Inside a robot joint, this part joins a motor's magnets to the gear's input cam, the brake and an encoder ring, and turns at up to 3730 rpm with 7.8 N m at peak, around a 17 mm cable tube that moves independently. Measured from the cam's end, it carries the cam (bore 23 mm, 0 to 27 mm), a lip seal for 25 mm (27.5 to 31.5), a 25 x 37 x 7 bearing (33 to 40), a magnet ring with a 29 mm bore (47 to 91), a 25 x 47 x 12 bearing that locates it both ways (94 to 106), the brake's hub (bore 23, 106 to 136) and the encoder ring (136 to 139). The magnets are bonded on. Cam, brake hub and encoder ring take a retaining compound that a puller parts, and cam and brake hub each come with one M4 set screw, at 5 and 133 mm; 240 are needed a year.

Everything has to slide on from one end or the other, so the diameters fall away from a single 31 mm shoulder between the first bearing and the magnets. Toward the cam come 28, 25 and 23 mm. Toward the brake come 29 for the magnets, 25 and 23. The step from 29 to 25 mm is also the second bearing's stop.

For the first bearing a plain 31 mm shoulder would be 3 mm too large across: it would overhang the inner ring and stand close in front of the shield, which it might rub. So the shoulder's first millimetre, from 40 to 41 mm, is turned down to 28 mm. The other 6 mm keep the full 31 mm, as a stop for the magnets.

An 18.5 mm bore leaves 0.75 mm round the cable tube and a wall of 2.2 mm at the thin ends. Peak torque there gives 7800 x 11.5 / 15,900 = 6 MPa, so strength doesn't decide the steel. C45 is chosen because it turns well, can be hardened under the lip seal and takes ground bearing seats, made 0.01 mm over size for a light press.

The lip seal runs on the 25 mm step at up to 3.14 x 25 x 3730 / 60,000 = 4.9 m/s, and would wear a groove in untreated C45. So that track is induction hardened to 55 HRC from 27.5 to 32 mm, about 1 mm deep in a wall of 3.25 mm. It is then ground without spiral marks, together with the bearing seat beside it.

Flats 0.8 mm deep lie under both set screws, so that a burr from the screw can't lock a hub on the shaft. At the flats 1.4 mm of wall remains.

CAD program (build123d, mm):

```python
"""Large rotor shaft. z runs from the joint's output face, so the cam's end of the shaft lies at z = 54."""

import math
from collections import namedtuple
from types import SimpleNamespace
from build123d import *

SNUG = 0.02
GLUE = 0.06
SEAT = 0.01  # on the diameter of a bearing's seat, k5
LEAD = 0.5  # lead-in chamfer


def joint_size(**sizes):
    """One size of joint. z runs from the output face to the cap, +y toward the side port. The other sizes are worked out from those given."""
    s = SimpleNamespace(**sizes)
    s.body = s.neck + 4
    s.hub_top = s.seal + s.cross.width  # top of the output bearing
    s.floor = s.hub_top + HUB_WASHER  # underside of the flexspline
    s.spline_z = s.floor + s.cup_h  # underside of the circular spline
    s.gear_h = s.spline_z + s.spline_h
    s.case_z = s.gear_h + s.case_t  # underside of the housing's web
    s.web_z = s.case_z + s.web_t
    s.front_z = s.gear_h + 3  # front bearing, which floats on its wave spring
    s.stator_z = s.front_z + s.front.width + s.turns + 1
    s.plate_z = s.stator_z + s.stack + s.turns + 4  # rim of the motor case
    s.pilot_z = s.plate_z - 3
    s.rear_z = s.stator_z + s.stack + s.rear_up  # rear bearing, which locates the rotor both ways
    s.brake_z = s.rear_z + s.bearing.width
    s.carrier_z = s.brake_z + s.brake_sunk  # where the board's carrier stands
    s.hub_z = s.brake_z + s.brake_h + 6  # top of the brake's hub
    s.reader_z = s.hub_z + 4
    s.ring_z = s.reader_z + BOARD_T + ENCODER_GAP  # output encoder ring, on the wire tube's shoulder
    s.lid_z = s.reader_z + 6  # underside of the carrier's lid
    s.board_z = s.lid_z + LID_T + BOARD_GAP
    s.tie_z = s.board_z + BOARD_T + s.tie_h
    s.hub_h = s.hub // 4 + 1
    s.shaft_z = s.spline_z - 1 - s.hub_h
    s.nose = s.bearing.bore - 2
    s.bolts = ring(s.bolt_circle, 8, 22.5)
    s.pin_at = [(0, s.bolt_circle / 2)]
    s.pin_slot = s.pin_l / 2 + 1  # depth of the slot that takes the dowel's free half
    s.seal_bolts = ring(s.seal_circle, 8)
    places, spare = ring(s.web_circle, 16), (3, 4, 5, 12)  # the port's cables, the cap's bosses and the motor's leads take four places
    s.web_bolts = [p for k, p in enumerate(places) if k not in spare]
    s.cased = s.spline < s.gear  # the circular spline lies in the gear case; else on it, with the web's screws through it
    s.gear_top = s.gear_h if s.cased else s.spline_z
    s.spline_bolts = ring(s.spline_circle, 12) if s.cased else [places[k] for k in spare]
    s.plate_bolts = ring((s.case + s.stator) / 2, 4, -15)
    s.brake_bolts = ring(s.brake_circle, 3, 90)
    s.posts = ring(s.post_circle, 4, 45)
    across, along = math.sin(math.radians(22.5)), math.cos(math.radians(22.5))
    s.cap_high = [(side * s.cap_circle / 2 * across, s.cap_circle / 2 * along) for side in (-1, 1)]
    s.cap_low = [(side * s.cap_corner[0], -s.cap_corner[1]) for side in (-1, 1)]
    return s


def ring(circle, count, start=0):
    return [(circle / 2 * math.cos(a), circle / 2 * math.sin(a)) for a in (math.radians(start + 360 * k / count) for k in range(count))]


Bearing = namedtuple("Bearing", "name bore outside width shoulder")
B6005 = Bearing("6005", 25, 47, 12, 31)
B6805 = Bearing("6805", 25, 37, 7, 28)
B6802 = Bearing("6802", 15, 24, 5, 17)
RB9016 = Bearing("RB9016", 90, 130, 16, 100)
HUB_WASHER = 3
ENCODER_GAP = 0.8
LID_T = 6
BOARD_GAP = 4
Board = namedtuple("Board", "d flat bore pegs")  # a disc, cut flat toward the port; pegs: holes for the motor socket
BIG_BOARD = Board(118, 48, 19, [(-10.87, -49.5), (10.87, -49.5)])
BOARD_T = 1.6
BIG_PARTS = dict(
    family="Big", turns=6, front=B6805, shaft_seal=32, bearing=B6005, rear_up=3, hub=36, tube=17, tube_bore=13, steady=B6802,
    brake=72, brake_h=24, brake_sunk=6, brake_circle=64, brake_bolt=3, post=4, post_circle=86, carrier=96, carrier_bore=77, window=40,
    gap_pad=(36, 24), tie_h=17, board=BIG_BOARD, collar_t=12, lead=8, notch=(14, 12))
LARGE = joint_size(
    name="Large", neck=170, back=100, corner=62, step=30, axis=106, port=110, wall=7, top=254, edge=18, pad=6,
    seam=((-55, 148), (66, 197)), cap_circle=158.5, cap_corner=(71.5, 65), cap_screw=4,
    gear=155, spline=155, spline_h=19, spline_circle=140, spline_bolt=6, cup=114, cup_h=38, boss_t=5, boss_bore=36, waist=120,  # component set, size 45
    cross=RB9016, seal=8, seal_d=120, seal_circle=141, seal_bolt=5, pilot=40, way=26, bolt=10, bolt_circle=74, port_t=18, pin=6, pin_l=16,
    web_bolt=8, web_circle=140, case=124, case_t=8, web_t=8, stator=112, rotor=75, stack=44, **BIG_PARTS)


def section(points, plane=Plane.XZ):
    """A closed outline through (u, v) or (u, v, corner radius)."""
    with BuildSketch() as sketch:
        Polygon(*[p[:2] for p in points], align=None)
        for p in points:
            if len(p) > 2:
                fillet(sketch.vertices().sort_by_distance(p[:2])[0], p[2])
    face = sketch.face()
    return plane * (face if face.normal_at().Z > 0 else -face)


def turned(points):
    """A full turn of (radius, z) about Z."""
    revolve(section(points), Axis.Z)


def block(x, y, z, mode=Mode.ADD):
    """A box between two values on each axis."""
    with Locations((sum(x) / 2, sum(y) / 2, sum(z) / 2)):
        Box(abs(x[1] - x[0]), abs(y[1] - y[0]), abs(z[1] - z[0]), mode=mode)


FLAT = 0.8  # depth of the flats for set screws


def rotor_shaft_outline(s):
    """The front bearing has its own lower shoulder. Under the shaft seal the step is induction hardened to 55 HRC, then ground without spiral marks."""
    b, bore, end, front = s.bearing, s.tube / 2 + 0.75, s.hub_z + 3, s.front_z + s.front.width
    nose, seat, magnet = (s.nose - SNUG) / 2, (b.bore + SEAT) / 2, (b.shoulder - 2 - GLUE) / 2
    return [(bore, s.shaft_z), (nose - LEAD, s.shaft_z), (nose, s.shaft_z + LEAD), (nose, s.gear_h - 3), (seat - 0.3, s.gear_h - 3), (seat, s.gear_h - 2.5), (seat, front),
            (s.front.shoulder / 2, front), (s.front.shoulder / 2, front + 1), (b.shoulder / 2, front + 1), (b.shoulder / 2, s.stator_z), (magnet, s.stator_z), (magnet, s.rear_z), (seat, s.rear_z), (seat, s.brake_z - 2 * LEAD), (seat - 0.3, s.brake_z - LEAD),
            (nose, s.brake_z - LEAD), (nose, end - LEAD), (nose - LEAD, end), (bore, end)]


def shaft_flats(s):
    return [(s.shaft_z, s.shaft_z + s.hub_h - 1), (s.hub_z - 7, s.hub_z)]


s = LARGE

with BuildPart() as shaft:
    turned(rotor_shaft_outline(s))
    for span in shaft_flats(s):
        block((s.nose / 2 - FLAT, s.nose), (-s.nose, s.nose), span, Mode.SUBTRACT)

result = shaft.part
```
